A stirring rod leans 19° out of a turning head and needs a guide that holds its bushes and keeps grease above and food below. Along the rod, from the point where it crosses the head's upright axis, the rod is 16 mm thick up to 77 mm and 12 mm above that, and a gear begins at 93.6 mm; the guide carries a seal of 22 x 4 mm at its lower end, a bush of 20 x 16 mm just above it, and a flanged bush of 16 x 14 mm at the top, whose 2 mm flange faces the gear. It sits in a slanted 25 mm bore of the head, a 3 mm plate and a 16 mm sleeve are welded to its outside, a blade jammed at its middle presses up to 2.2 kN on the upper bush and 1.5 kN on the lower, and 300 are made each year.

Two seams on a thin tube will pull it out of line, and the rod needs both bushes on one axis. So the guide is turned from stainless steel 304 with 0.6 mm left in its seats, and they are bored to size in one set-up after welding.

It runs from 46 to 91.2 mm along the rod. The bush's flange then ends at 93.2 mm, 0.4 mm short of the gear. The outside is 24.96 mm, a sliding fit in the head.

The bores step down from below: 22 mm for the seal, 20 mm for the lower bush, 17 mm to clear the rod, and 16 mm for the upper bush. Each bush stops against a step or its flange. The bushes' middles lie 25.7 mm apart. In a jam, 2.2 kN on 12 x 14 mm is 13 MPa, little for the steel round it. The thinnest wall, 1.5 mm, is at the seal, which carries no load.

The part in build123d (millimetres):

```python
"""Quill."""

import math
from build123d import *

ROD_D = 16
QUILL_D = 25
QUILL_END = 46
QUILL_TOP = 91.2
SPACE = {"x": lambda a, u, v: Vector(a, u, v), "y": lambda a, u, v: Vector(u, a, v), "z": lambda a, u, v: Vector(u, v, a)}


def sin(a):
    return math.sin(math.radians(a))


def tan(a):
    return math.tan(math.radians(a))


def outline(axis, at, points):
    """A closed sketch square to an axis. A third number rounds that corner."""
    spots, parts = [SPACE[axis](at, p[0], p[1]) for p in points], []
    for k, p in enumerate(spots):
        r = points[k][2] if len(points[k]) > 2 else 0
        a, b = (spots[k - 1] - p).normalized(), (spots[(k + 1) % len(spots)] - p).normalized()
        half = a.get_angle(b) / 2
        parts.append([p + a * (r / tan(half)), p + (a + b).normalized() * (r / sin(half) - r), p + b * (r / tan(half))] if r else [p])
    sides = [Edge.make_three_point_arc(*part) for part in parts if len(part) == 3]
    sides += [Edge.make_line(a[-1], b[0]) for a, b in zip(parts, parts[1:] + parts[:1]) if (a[-1] - b[0]).length > 1e-5]
    return Face(Wire(sides))


def chamfered(section):
    """Radius and height of each corner of a section given as (diameter, height) or (diameter, height, chamfer)."""
    spots, out = [Vector(p[0] / 2, p[1]) for p in section], []
    for k, p in enumerate(spots):
        c = section[k][2] if len(section[k]) > 2 else 0
        out += [p + (q - p).normalized() * c for q in (spots[k - 1], spots[(k + 1) % len(spots)])] if c else [p]
    return [(p.X, p.Y) for p in out]


def revolved(points, mode=Mode.ADD):
    revolve(outline("y", 0, points), axis=Axis.Z, mode=mode)


def turned(section, mode=Mode.ADD):
    revolved(chamfered(section), mode)


BUSH_D = 16
BUSH_L = 14
QUILL_BUSH = (16, 20, 16)
ROD_SEAL = (16, 22, 4)
QUILL_BUSH_Z = QUILL_END + ROD_SEAL[2] + 0.5
QUILL = [(ROD_SEAL[1], QUILL_END, 0.4), (QUILL_D - 0.04, QUILL_END, 0.3), (QUILL_D - 0.04, QUILL_TOP, 0.8), (BUSH_D, QUILL_TOP, 0.3), (BUSH_D, QUILL_TOP - BUSH_L),
    (ROD_D + 1, QUILL_TOP - BUSH_L), (ROD_D + 1, QUILL_BUSH_Z + QUILL_BUSH[2]), (QUILL_BUSH[1], QUILL_BUSH_Z + QUILL_BUSH[2]), (QUILL_BUSH[1], QUILL_BUSH_Z, 0.3),
    (ROD_SEAL[1], QUILL_BUSH_Z)]

with BuildPart() as quill:
    turned(QUILL)

result = quill.part
```
